Two emergency cords along a conveyor, pulling in opposite directions, turn this outdoor lever, which must also show from 20 m whether the switch has tripped. It sits on a 20 mm shaft with a 15 mm spigot 7.4 mm long and swings from 30° one side of the housing's long axis (ready) to 30° the other side (tripped); measured from its seat on the shaft, the cover's 35 mm boss lies 12 mm below and the roof 31 mm below, and the lever is pushed in by 4.5 mm for reset. The shaft trips at about 3.4 N m, and the installer wants a choice of pulls from under 100 N to over 150 N using 6 mm hooks, while a hand may force the latched lever with 200 N, 50 mm from its end; a 30 × 36 mm instruction plate with two 2 mm pins 29 mm apart goes over the shaft, and 2,000 levers are needed a year.

Cord holes at 23, 34.5 and 46 mm each side of the shaft set the pull. With the arm about 15° off square at the peak, 3.4 N m needs about 153, 102 and 77 N, before bush friction. The 7.1 mm holes are countersunk on both faces.

One piece of S355 flat bar, 31.75 × 7.94 mm, makes lever and flag. Beyond 90 mm it is twisted on edge, so its broad face shows from the side, and bent 55°. The flag thus points 85° across the housing when ready and 25° off its axis when tripped. Its lower edge drops 12 mm below the seat, well above the roof even when pushed in.

The hand load bends the twisted part to about 200 N × 90 mm / 334 mm³ = 54 MPa. The bar is sawn, heated, twisted, bent and drilled. A 20 mm countersink takes a plug weld to the spigot, hidden under the plate, and red powder coat finishes it.

The part in FreeCAD (millimetres):

```python
"""Flag arm."""

import FreeCAD as App
import Part
from FreeCAD import Vector
from math import cos, degrees, pi, radians

ARM_W = 31.75
ARM_T = 7.94
ARM_EDGE = 0.8
ARM_HEEL = 62
TWIST_AT, TWIST_L, TWIST_SHIFT = 90, 40, 7  # the twist carries the bar toward its outer edge
BEND_AT, BEND_R, BEND, FLAG_L = 101, 30, 55, 130
BEND_END = BEND_AT + BEND_R * radians(BEND)
CORD_D, CORD_SINK = 7.1, 8.5  # countersunk on both faces to spare the cord
CORD_HOLES = [side * (23 + 11.5 * k) for side in (-1, 1) for k in range(3)]
SPIGOT_D, WELD_SINK = 15, 20  # plug weld under the reset plate
RIVET_D = 2
RIVET_L = 5
RIVET_Y = 14.5

X, Y, Z = Vector(1, 0, 0), Vector(0, 1, 0), Vector(0, 0, 1)


def arm_station(s):
    """Place on the bar's centre line at length s from the shaft (y along it, x across), and its twist there."""
    turn = min(max(degrees((s - BEND_AT) / BEND_R), 0), BEND)
    share = (1 - cos(pi * min(max((s - TWIST_AT) / TWIST_L, 0), 1))) / 2
    bend = App.Placement(
        Vector(BEND_R - TWIST_SHIFT * share, min(s, BEND_AT), ARM_T / 2), App.Rotation(Z, -turn)
    )
    return bend * App.Placement(Vector(-BEND_R, max(s - BEND_END, 0), 0), App.Rotation()), 90 * share


def profile(section):
    """Cross-section of the bar, as a face."""
    face = Part.makePlane(ARM_W, ARM_T, Vector(-ARM_W / 2, -ARM_T / 2, 0))
    face.Placement = section
    return face


def countersink(diameter, position, direction):
    """90 degree countersink, from its mouth inward."""
    return Part.makeCone(diameter / 2, 0, diameter / 2, position, direction)


TWIST_STATIONS = [TWIST_AT + (BEND_END - TWIST_AT) * k / 12 for k in range(13)]

sections = [
    place * App.Placement(Vector(), App.Rotation(Y, twist) * App.Rotation(X, -90))
    for place, twist in map(arm_station, TWIST_STATIONS)
]
arm = Part.makeLoft([profile(section).OuterWire for section in sections], True, False, False, 8)
for section, length in (sections[0], -TWIST_AT - ARM_HEEL), (sections[-1], FLAG_L):
    bar = profile(section).extrude(section.Rotation.multVec(Vector(0, 0, length)))
    arm = arm.fuse(bar)
arm = arm.makeFillet(ARM_EDGE, [e for e in arm.Edges if e.Length > ARM_W + 1])

holes = []
for y in CORD_HOLES:
    holes += [
        Part.makeCylinder(CORD_D / 2, ARM_T, Vector(0, y, 0)),
        countersink(CORD_SINK, Vector(0, y, 0), Z),
        countersink(CORD_SINK, Vector(0, y, ARM_T), -Z),
    ]
holes += [
    Part.makeCylinder(SPIGOT_D / 2, ARM_T),
    countersink(WELD_SINK, Vector(0, 0, ARM_T), -Z),
]
for y in (-RIVET_Y, RIVET_Y):
    holes.append(Part.makeCylinder(RIVET_D / 2, RIVET_L + 0.5, Vector(0, y, ARM_T), -Z))
arm = arm.cut(holes)

result = arm
Part.show(result)
```
